- Job: stiffen the crown of a drone's thin plastic canopy from inside, and carry the compass mast.
- Datum: the mast's axis, +y to the nose.
- Four M3 posts below, at (±31, -16) and (±29, 18). Screws come down through canopy and plate.
- Mast foot above the canopy, 23 mm across, with three M3 threads at radius 8, at 35°, 145° and 270°. It is screwed on from below.
- Load: a hand may knock the mast with 10 N, 110 mm above the plate. The compass must keep its heading.
- Key socket at (0, 25), 13.1 x 5.7 mm, standing up into the plate's level. Its rubber cap has a bead 20.8 mm across, which snaps in under the canopy.
- A 3 mm light pipe passes at (12, -13).
- 100 a year.

A knock of 10 N at 110 mm tips the mast foot with 1.1 N m. If the rear screw alone held it, over 19.5 mm to the foot's far edge, it would pull with 56 N. A canopy wall would flex under that and let the compass lean. A 3 mm plate of phenolic laminate spreads it to the four posts, and it is light and simply routed and drilled.

The outline follows the posts, 4.5 mm outside their centres with rounded corners, and no further. At the front a round bite of 12.5 mm radius clears the key socket and leaves 2 mm round the cap's bead. Its corners are rounded 2 mm. Between the bite and the nearest foot screws 7 mm of laminate remain.

The seven screw holes are 3.2 mm. The light pipe's hole is 4 mm, 0.5 mm clear all round, because the pipe is held by the canopy and not by this plate.

The part in build123d (millimetres):

```python
"""Roof plate."""

import math
from build123d import *

M3_CLEAR = 3.2
POSTS = ((-31, -16), (-29, 18), (31, -16), (29, 18))  # the rear pair stands wider, so the canopy and its compass fit one way only
ROOF_PLATE_T, ROOF_PLATE_EDGE = 3, 4.5  # carries the mast, which the canopy's wall could not
KEY_PORT_D = 20
KEY_PORT_Y = 25
KEY_CAP_D = 25
KEY_LAMP = (12, -13)
PIPE_D = 3
FOOT_PCD = 16
FOOT_BEARINGS = (35, 145, 270)


def cos(degrees):
    return math.cos(math.radians(degrees))


def sin(degrees):
    return math.sin(math.radians(degrees))


def polar(radius, bearings):
    return [(radius * cos(a), radius * sin(a)) for a in bearings]


FOOT_HOLES = polar(FOOT_PCD / 2, FOOT_BEARINGS)

with BuildPart() as plate:
    with BuildSketch() as plan:
        Polygon(*[POSTS[k] for k in (0, 2, 3, 1)], align=None)
        offset(amount=ROOF_PLATE_EDGE)
        with Locations((0, KEY_PORT_Y)):
            Circle(KEY_CAP_D / 2, mode=Mode.SUBTRACT)
        fillet(plan.vertices().filter_by(lambda v: abs(v.X) < KEY_PORT_D), 2)
        with Locations(*POSTS, *FOOT_HOLES):
            Circle(M3_CLEAR / 2, mode=Mode.SUBTRACT)
        with Locations(KEY_LAMP):
            Circle(PIPE_D / 2 + 0.5, mode=Mode.SUBTRACT)
    extrude(amount=ROOF_PLATE_T)

result = plate.part
```
